- Job: close both sides and the rear of the middle bay in a small diving drone's flooded hull, round its wiring.
- Datum: hull centre, on the lower plate's top face; x forward, z up. The upper plate's underside is at z = 35, and both plates are 74 wide.
- Two standoffs, 6 in diameter, stand at (-72, ±32).
- Two arms, 20 wide and 10 high, leave rearward at 48.3 degrees to the hull's axis. A 1 mm plate on them starts at x = -37. On it stand two 6 mm standoffs at (-28, ±31.4).
- Three 2.2 mm motor wires leave each side at x = -56, z = 11, side by side at 2.4 pitch.
- A wire bundle 47 wide and up to 21 high enters from the rear.
- A winch's round well, 23.5 in radius, hangs through the upper plate at (10, -10), down to z = 28.
- A sleeved fuse, 8 wide and 12 high, lies along the left side from x = -6 forward, centred on y = 33.25, z = 28. Its 5 mm lead runs on rearward into the bay.
- It carries no structural load. Fresh water, 3 m deep.
- Two a year.

The standoffs carry the hull, so this piece only has to enclose. It is a 1.2 mm PETG wall with two sides and a rear, open toward the winch. The sides end at x = -7, 1 mm short of the fuse.

It hangs from the upper plate, bonded by 5 mm flanges along both sides. At 34.8 mm high it leaves 0.2 mm over the lower plate, so it can't hold the plates apart. The rear corners are filled round the standoffs, with 6.5 mm bores that locate it. The flanges are notched for the two standoffs on the arms.

From x = -49 forward the sides start at 11.4 mm, over arms and clamp plate. Next to that step, a gate 14 mm long and 16.2 mm high passes each side's motor wires. The rear wall has an opening of 52 x 22 mm for the bundle.

All these openings reach the lower edge, so the piece is filament-printed upside down and they face upward.

CAD program (CadQuery, mm):

```python
"""Mid fairing. Two sides and a rear wall, open toward the winch. Its flanges are bonded under the upper plate.

z = 0 is the fairing's lower edge, 0.2 above the lower plate's top face; x and y are the hull's.
"""

import math
import cadquery as cq

FILAMENT_SLIP = 0.5
MOTOR_X, MOTOR_Y = 113, 127
CORNERS = [(1, 1), (1, -1), (-1, -1), (-1, 1)]
HEADINGS = [math.degrees(math.atan2(j * MOTOR_Y, i * MOTOR_X)) for i, j in CORNERS]
CLAMP_T = 1
ARM_T = 10
STANDOFF_D, STANDOFF_L = 6, 35
BODY_W = 74
FAIRING_R = 5
EAR_BLEND = 3
MID_POSTS = [(-72, 32), (-72, -32)]
ARM_BOLT_RADII = (22, 42)
ARM_BOLTS = [(r * math.cos(math.radians(a)), r * math.sin(math.radians(a))) for a in HEADINGS for r in ARM_BOLT_RADII]
HUB_POSTS = ARM_BOLTS[5::2]
PHASE_PITCH = 2.4
PHASE_GATE_X = -56
PHASE_GATE_W = 14
SHELL_H, SHELL_WALL, SLEEVE_D = STANDOFF_L - 0.2, 1.2, 9
FAIRING_X0, FAIRING_X1, FAIRING_STEP, GATE_W, GATE_H = -79, -2, -49, 52, 22
FAIRING_FLANGE = 5

UP = (True, True, False)


def fairing_block(inset=0.0):
    return (
        cq.Workplane("XY", origin=((FAIRING_X0 + FAIRING_X1) / 2, 0, 0))
        .rect(FAIRING_X1 - FAIRING_X0 - 2 * inset, BODY_W - 2 * inset)
        .extrude(SHELL_H)
        .edges("|Z")
        .fillet(FAIRING_R - inset)
    )


step = ARM_T + CLAMP_T + 0.4
open_end = cq.Workplane("XY", origin=(FAIRING_X1 - FAIRING_R, 0, 0)).box(
    BODY_W, 2 * BODY_W, SHELL_H, centered=(False, True, False)
)
ears = (  # the corners are filled round the standoffs
    cq.Workplane("XY")
    .pushPoints([(x - SLEEVE_D / 2, y + math.copysign(SLEEVE_D / 2, y)) for x, y in MID_POSTS])
    .rect(2 * SLEEVE_D, 2 * SLEEVE_D)
    .extrude(SHELL_H)
    .edges("|Z")
    .fillet(EAR_BLEND)
    .intersect(fairing_block())
)
post_holes = cq.Workplane("XY").pushPoints(MID_POSTS).circle((STANDOFF_D + FILAMENT_SLIP) / 2).extrude(SHELL_H)

flange_x0 = MID_POSTS[0][0] + SLEEVE_D / 2
flanges = (
    cq.Workplane("XY", origin=(flange_x0, 0, SHELL_H - SHELL_WALL))
    .pushPoints([(0, j * (BODY_W - FAIRING_FLANGE) / 2) for j in (1, -1)])
    .box(FAIRING_X1 - FAIRING_R - flange_x0, FAIRING_FLANGE, SHELL_WALL, centered=(False, True, False))
)
# the flanges pass the standoffs on the arms
hub_holes = cq.Workplane("XY").pushPoints(HUB_POSTS).circle(STANDOFF_D / 2 + FILAMENT_SLIP).extrude(SHELL_H)

# steps over the arms and the clamp plate
arm_step = cq.Workplane("XY", origin=(FAIRING_STEP, 0, 0)).box(
    BODY_W, 2 * BODY_W, step, centered=(False, True, False)
)
# the leads' gates
phase_gates = cq.Workplane("XY", origin=(PHASE_GATE_X, 0, 0)).box(
    PHASE_GATE_W, 2 * BODY_W, step + 2 * PHASE_PITCH, centered=UP
)
gate = cq.Workplane("XY").box(3 * BODY_W, GATE_W, GATE_H, centered=UP)

result = (
    fairing_block()
    .cut(fairing_block(SHELL_WALL))
    .cut(open_end)
    .union(ears)
    .cut(post_holes)
    .union(flanges)
    .cut(hub_holes)
    .cut(arm_step)
    .cut(phase_gates)
    .cut(gate)
)
```
